Floor of a four-wheeled robot's chassis; five a year. Datum: midway between the axles, on the floor; y forward, mm.

- Two rails rest on it at x ±73.5, z 80. M5 screws from below: y −246, −130, −42, 68, 95, 121, 140, 244.
- Axle blocks, 166 wide, face it at y ±285. M6: x ±45, z 100 and 128; x ±73.5, z 119, these through angles screwed on top of the rails' ends, which carry the blocks' moment past the bends into the rails. Drive torque 40 N m each.
- A printed cover, its underside also at z 80, takes M5 from below at x ±125.5, y −175, −90, 0, 78. Its threads scatter.
- Elsewhere the cover's walls stand at x ±93, and at ±85 beyond y −225 and 256.
- A battery, 120 × 128, enters from below at y 198 and is located here.
- M4 press-in nuts (5.4 hole): (105, −178), (105, −70), (44, −214), (44, −156), (−105, −159), (−105, −101), (−105, −79), (−105, −21), (−56, −250), (28, −250).
- Drain grommet, 8 hole: (14, −45).

One piece has to join the rails, both axle blocks and the cover, so I laser a blank and bend up its two ends. 5052 takes the 5 mm inner radius without cracking, and 4 mm of it gives the press-in nuts a firm seat.

The upturned ends reach z 138, 10 mm above the upper block screws, and lie flat against the blocks' faces.

In plan the tray follows the cover. It is 83 mm to each side at the ends and 91 along the middle, 2 mm clear of the walls. Between y −190 and 95 it widens to 134, to reach under the cover's threads and carry instruments.

The battery's opening is 121.5 × 129.5 mm with round corners: 0.75 mm of play on each side locates the battery and still lets it slide. The rails bridge the floor that this opening weakens. Holes for the cover's M5 screws are 6.6 mm, since printed threads scatter; those for the rails are 5.5.

CAD program (build123d, mm):

```python
"""Tray. The lower edges of its sides and of the battery's opening are broken after bending; that chamfer isn't drawn"""

from build123d import *

AXLE_Y = 325
SIDES = (-1, 1)
BELLY_Z = 80
LEAD_WAY_X, LEAD_WAY_Y = 93, (-225, 256)  # the opening between the cover's walls: half its width, and its two ends
MOUNTS = [(side * 125.5, y) for side in SIDES for y in (-175, -90, 0, 78)]
BLOCK_X = 83
BLOCK_S = 80
TRAY_T, TRAY_R, TRAY_Y, TRAY_LIP, WING_X, WING_Y = 4, 5, AXLE_Y - BLOCK_S / 2, 138, 134, (-190, 95)
LIP_SCREWS = [(side * 45, z) for side in SIDES for z in (100, 128)]
RAIL_X = 73.5
RAIL_H = 25
RAIL_SCREWS = (-246, -130, -42, 68)
RAIL_Z, TRAY_GAP = BELLY_Z + RAIL_H, 2
KNEE_UP = 14
BAR_Y = 108
BAR_SCREWS = (-13, 13)
BULKHEAD_Y = -15
BATTERY = (120, 128, 175)
BATTERY_Y = 198
LID_SCREWS = (140, 244)
UNIT_S = 40
UNIT_X = 34
UNIT_Y = 30
DRAIN_AT = (UNIT_X - UNIT_S / 2, BULKHEAD_Y - UNIT_Y)
GROMMET_D = 8
ON_TRAY = {"bus": (105, -124), "relay": (44, -185), "room": (-105, -130), "radio": (-105, -50)}
EAR_Y = 29
BUS_EAR_Y = 54
RESISTOR_AT = (-14, -250)
RESISTOR_EAR = 42
Y = Vector(0, 1, 0)
UP = (Align.CENTER, Align.CENTER, Align.MIN)
CUT = Mode.SUBTRACT
CLEAR = {3: 3.4, 4: 4.5, 5: 5.5, 6: 6.6, 8: 9}
CLINCH_HOLE = 5.4


def inset(points, w):
    """The corners of a polygon that is moved inward by w."""
    turn = 1 if sum(a[0] * b[1] - b[0] * a[1] for a, b in zip(points, points[1:] + points[:1])) > 0 else -1
    corners = []
    for a, b, c in zip(points[-1:] + points[:-1], points, points[1:] + points[:1]):
        m, n = (Vector(p[1] - q[1], q[0] - p[0]).normalized() * turn for p, q in ((a, b), (b, c)))
        v = Vector(b) + (m + n) * (w / (1 + m.dot(n)))
        corners.append((v.X, v.Y))
    return corners


def outline(rows, w=0):
    """A face through rows (u, v, radius), moved inward by w."""
    corners = inset([r[:2] for r in rows], w) if w else [r[:2] for r in rows]
    face = Face(Wire.make_polygon(corners))
    for corner, row in zip(corners, rows):
        if len(row) > 2 and (row[2] < 0 or row[2] > w):
            face = face.fillet_2d(abs(row[2] - w), [face.vertices().sort_by_distance((*corner, 0))[0]])
    return face if face.normal_at().Z > 0 else -face


def mirrored(rows):
    """The whole outline from its right half."""
    return rows + [(-r[0], *r[1:]) for r in rows[::-1] if r[0]]


def rod(d, low, high, mode=Mode.ADD):
    with Locations((0, 0, low)):
        Cylinder(d / 2, high - low, align=UP, mode=mode)


def facing(at, way, x=None):
    """A place whose z points the given way."""
    return Plane(at, x_dir=x, z_dir=way).location


def folded(line, t, r):
    """The section of a sheet whose middle follows line, with inner bend radius r."""
    with BuildSketch() as cut:
        with BuildLine():
            FilletPolyline(*line, radius=r + t / 2)
        trace(line_width=t)
    return cut.sketch


KNEE_SCREWS = [(side * RAIL_X, RAIL_Z + KNEE_UP) for side in SIDES]
TRAY_EARS = ([(x, y + end * (BUS_EAR_Y if name == "bus" else EAR_Y)) for name, (x, y) in ON_TRAY.items() for end in SIDES]
             + [(RESISTOR_AT[0] + side * RESISTOR_EAR, RESISTOR_AT[1]) for side in SIDES])
TRAY_LINE = [(y * (TRAY_Y - TRAY_T / 2), z) for y, z in ((-1, TRAY_LIP), (-1, BELLY_Z - TRAY_T / 2), (1, BELLY_Z - TRAY_T / 2), (1, TRAY_LIP))]

with BuildPart() as tray:
    extrude(Plane.YZ * folded(TRAY_LINE, TRAY_T, TRAY_R), WING_X, both=True)
    edge, rear, front = LEAD_WAY_X - TRAY_GAP, LEAD_WAY_Y[0] + TRAY_GAP, LEAD_WAY_Y[1] - TRAY_GAP
    plan = [(BLOCK_X, -TRAY_Y), (BLOCK_X, rear, -3), (edge, rear, 4), (edge, WING_Y[0], -6), (WING_X, WING_Y[0], 8),
            (WING_X, WING_Y[1], 8), (edge, WING_Y[1], -6), (edge, front, 4), (BLOCK_X, front, -3), (BLOCK_X, TRAY_Y)]
    extrude(outline(mirrored(plan)), TRAY_LIP, mode=Mode.INTERSECT)
    with BuildSketch(), Locations((0, BATTERY_Y)):
        RectangleRounded(BATTERY[0] + 1.5, BATTERY[1] + 1.5, 6)  # locates the battery, which comes in from below
    extrude(amount=BELLY_Z, mode=CUT)
    with Locations(*[(side * RAIL_X, y) for side in SIDES for y in (*RAIL_SCREWS, *LID_SCREWS, *[BAR_Y + v for v in BAR_SCREWS])]):
        rod(CLEAR[5], 0, BELLY_Z, CUT)
    with Locations(*MOUNTS):
        rod(CLEAR[6], 0, BELLY_Z, CUT)  # wide, for the printed shell's M5 inserts
    with Locations(DRAIN_AT):
        rod(GROMMET_D, 0, BELLY_Z, CUT)
    with Locations(*TRAY_EARS):
        rod(CLINCH_HOLE, 0, BELLY_Z, CUT)
    with Locations(*[facing((x, 0, z), Y) for x, z in LIP_SCREWS + KNEE_SCREWS]):
        rod(CLEAR[6], -TRAY_Y, TRAY_Y, CUT)

result = tray.part
```
